A child drinks through this part, and air returns to the bottle through it. Datum: top of the lid's deck, on the axis, y forward.

The deck is 2.3 mm thick, with an oval hole 13 × 9 at (0, 13.5) for drinking and a 5.6 mm round hole at (−10.5, 6.5) for air. Under the deck there is a round space 44.8 across. A straw, 7.5 outside and 5.5 inside, hangs below the oval hole and must pull out for washing.

When the cover shuts, a ring 5.9 inside and 8.1 outside comes down to z 14.6 over the first hole. A pointed 2.6 mm rod comes down over the second, its tip at z 4.2 and its full width from z 5.7. Both passages must then be sealed. With the cover open, air may enter but water must not leave by the air hole.

No piece a child can tear out may fit a 31.7 mm cylinder. Make 100,000 a year, for washing at 85 °C.

One silicone moulding at 50 Shore A does both jobs. Spout and vent stand on a 42 mm web that stays under the deck. It can't be pulled up through the holes, and it is too wide for the cylinder. Waists 0.2 to 0.3 mm oversize on each side grip the deck like grommets.

The spout is 16 mm high, so the ring presses 1.4 mm into it. The tip is a thin tube 8.5 across, which gives way easily. The 5.5 mm bore widens to an oval near the deck, so the mouthpiece can fold through its hole. Below, a 6.9 mm socket, 9 deep, grips the straw.

The vent is 6.5 high with a flared 2 mm mouth that guides the rod in. Under the web it ends in a duckbill with 0.5 mm lips and a 2.8 mm slit, cut with a blade after moulding. Water presses the lips together, and suction opens them.

The part in CadQuery (millimetres):

```python
"""Spout."""

import cadquery as cq

DECK_T = 2.3
WALL_Y = 6.5
ROD_X = 10.5
SPOUT_Y, SPOUT_W, SPOUT_DEPTH, SPOUT_H = 13.5, 14.6, 10.6, 16
TEAT_D, TEAT_H = 8.5, 5  # the spout's thin tip, which takes the squeeze
VENT_H, VENT_R, VENT_FOOT_R = 6.5, 2.3, 3.3
WAIST_W, WAIST_DEPTH, SPOUT_BORE, SOCKET_L, WEB_D, WEB_T = 13, 9, 5.5, 9, 42, 2
VENT_HOLE, VENT_MOUTH, VENT_BORE, BILL_L, BILL_T, SLIT_L, SLIT_W = 5.6, 2, 3, 5, 0.5, 2.8, 0.05
STRETCH, SPOUT_GRIP = 0.2, 0.3  # grip a side of the vent in the deck, and of the spout on deck and straw
STRAW_D = 7.5
SOCKET_Z = -DECK_T - WEB_T
VENT = (-ROD_X, WALL_Y, 0)


def turned(*corners):
    """A solid about Z from the corners (r, z) or (r, z, fillet) of its half section."""
    points = [c[:2] for c in corners]
    half = cq.Sketch().polygon(points + points[:1])
    for r, z, radius in (c for c in corners if len(c) == 3):
        half = half.vertices(cq.selectors.NearestToPointSelector((r, z, 0))).fillet(radius).reset()
    return cq.Workplane("XZ").placeSketch(half).revolve(360, (0, 0, 0), (0, 1, 0))


def disc(diameter, thickness):
    return cq.Workplane("XY").circle(diameter / 2).extrude(thickness)


def mouthpiece():
    part = (
        cq.Workplane("XY")
        .slot2D(SPOUT_W, SPOUT_DEPTH)
        .extrude(SPOUT_H - TEAT_H, taper=2)
        .faces(">Z")
        .edges()
        .fillet(3.5)
    )
    part = part.union(turned((0, 0), (TEAT_D / 2 + 0.2, 0), (TEAT_D / 2, SPOUT_H, 0.4), (0, SPOUT_H)))
    # waist in the deck and straw socket
    waist = (
        cq.Workplane("XY")
        .slot2D(WAIST_W + 2 * SPOUT_GRIP, WAIST_DEPTH + 2 * SPOUT_GRIP)
        .extrude(-DECK_T)
    )
    end, socket = SOCKET_Z - SOCKET_L, STRAW_D / 2 - SPOUT_GRIP
    straw_socket = turned(
        (socket, SOCKET_Z), (socket, end + 1), (socket + 0.5, end), (socket + 1.8, end), (socket + 2, SOCKET_Z)
    )
    return part.union(waist).union(straw_socket).translate((0, SPOUT_Y, 0))


def spout_bore():
    # it widens to an oval, so that the mouthpiece folds through the deck's hole
    r = SPOUT_BORE / 2
    ovals = [
        cq.Wire.makeEllipse(wide, r, cq.Vector(0, SPOUT_Y, z), cq.Vector(0, 0, 1), cq.Vector(1, 0, 0))
        for z, wide in ((SOCKET_Z, r), (0, SPOUT_W / 2 - 2.3), (SPOUT_H - TEAT_H - 1, r), (SPOUT_H, r))
    ]
    return cq.Workplane(obj=cq.Solid.makeLoft(ovals, True))


def bill(radius, tip, length):
    """A round stub under the web, flattened to a wedge."""
    wedge = (
        cq.Workplane("YZ")
        .polyline([
            (radius + 0.2, SOCKET_Z),
            (-radius - 0.2, SOCKET_Z),
            (-tip / 2, SOCKET_Z - length),
            (tip / 2, SOCKET_Z - length),
        ])
        .close()
        .extrude(radius + 1, both=True)
    )
    return disc(2 * radius, length).translate((0, 0, SOCKET_Z - length)).intersect(wedge)


def vent_bore():
    mouth, r = VENT_MOUTH / 2, VENT_BORE / 2
    bore = turned((0, VENT_H), (mouth + 0.4, VENT_H), (mouth, VENT_H - 0.4), (mouth, VENT_H - 2), (r, 0), (r, SOCKET_Z), (0, SOCKET_Z))
    return bore.union(bill(r, 0.3, BILL_L - BILL_T)).translate(VENT)


slit = True

# Mouthpiece and vent stand on one web under the deck, too large to be pulled through or swallowed
waist = VENT_HOLE / 2 + STRETCH
vent = turned((0, VENT_H), (VENT_R, VENT_H, 0.6), (VENT_R + 0.2, 2, 3), (VENT_FOOT_R, 0.4), (VENT_FOOT_R, 0), (waist, 0),
              (waist, -DECK_T), (0, -DECK_T))
spout = (
    disc(WEB_D, WEB_T)
    .translate((0, 0, SOCKET_Z))
    .union(mouthpiece())
    .union(vent.translate(VENT))
    .union(bill(VENT_BORE / 2 + BILL_T + 0.1, 0.3 + 2 * BILL_T, BILL_L).translate(VENT))  # duckbill: air in, no water out
    .cut(spout_bore())
    .cut(vent_bore())
)
if slit:  # cut with a blade; its lips touch, and are drawn just apart
    spout = spout.cut(
        cq.Workplane("XY").box(SLIT_L, SLIT_W, 4 * BILL_T).translate((-ROD_X, WALL_Y, SOCKET_Z - BILL_L))
    )

result = spout
```
